Dust enters a removable bin through an oblong, round-ended opening in its underside, 80 x 10 mm. The joint to the machine's body must be sealed each time the bin is dropped in.

- Pressure across the joint: 0.3 kPa, with dust and fluff on the inside.
- The bin's underside is flat for 7.5 mm round the opening.
- The body has the same opening, with a raised bead round it. The bead is 1.0 mm high and 1.0 mm wide at its top, and its middle runs 6.2 mm outside the opening's edge.
- With the bin seated, 2 mm remain between its underside and the bead.
- At most 3 N may be used to close this joint.
- The seal stays on the bin, which is lifted out and emptied some hundreds of times.
- 100,000 a year.

A weak closing force and a low pressure call for very soft foam on a narrow line of contact. I choose self-adhesive EPDM foam with semi-closed cells. Open-cell foam would leak at so light a squeeze.

The gasket is a flat oblong ring, 95 x 25 mm outside and 88.2 x 18.2 inside, cut on a steel-rule die. It is 3 mm thick, and the bead presses it to 2 mm. The bead is about 210 mm long and 1 mm wide, so foam of 4 kPa takes about 0.9 N.

The band is 3.4 mm wide. It extends 1.6 mm inside the bead and 0.8 mm outside it, which allows for a bin that sits slightly off. The outer edge uses all the flat width. The inner edge stays 4.1 mm back from the opening, out of the direct stream of dirt.

The model, in build123d:

```python
"""Inlet gasket, drawn as it sits in the machine: the opening's middle is at x = 0, y = 7, and the glued face is on top, at z = 43."""

from math import atan2, degrees, hypot
from build123d import *

DRAFT = 1
SLOT_Y = 7
SLOT_L = 80
SLOT_W = 10
INLET_RIM = 7.3
BIN_STEP = 43
GASKET_T = 3


def bar(a, b, width):
    """A round-ended bar between two points."""
    with BuildSketch() as s:
        with Locations(((a[0] + b[0]) / 2, (a[1] + b[1]) / 2)):
            SlotCenterToCenter(hypot(b[0] - a[0], b[1] - a[1]), width, degrees(atan2(b[1] - a[1], b[0] - a[0])))
    return s.sketch


def prisms(sketches, z0, z1, draft=DRAFT):
    """Extrusions from z0 to z1 whose sides lean in by the draft."""
    out = []
    for sketch in sketches if isinstance(sketches, list) else [sketches]:
        for face in sketch.faces():
            solid = Solid.extrude(Pos(0, 0, z0) * face, (0, 0, z1 - z0))
            walls = [f for f in solid.faces() if abs(f.normal_at().Z) < 0.01]
            out.append(solid.draft(walls, Plane((0, 0, z0), z_dir=(0, 0, z1 - z0)), draft) if draft else solid)
    return out


def pad(sketches, z0, z1, draft=DRAFT, mode=Mode.ADD):
    add(prisms(sketches, z0, z1, draft), mode=mode)


def slot(grow):
    x = (SLOT_L - SLOT_W) / 2
    return bar((-x, SLOT_Y), (x, SLOT_Y), SLOT_W + 2 * grow)


with BuildPart() as p:
    pad(slot(INLET_RIM + 0.2) - slot(INLET_RIM - 3.2), BIN_STEP - GASKET_T, BIN_STEP, 0)

result = p.part
```
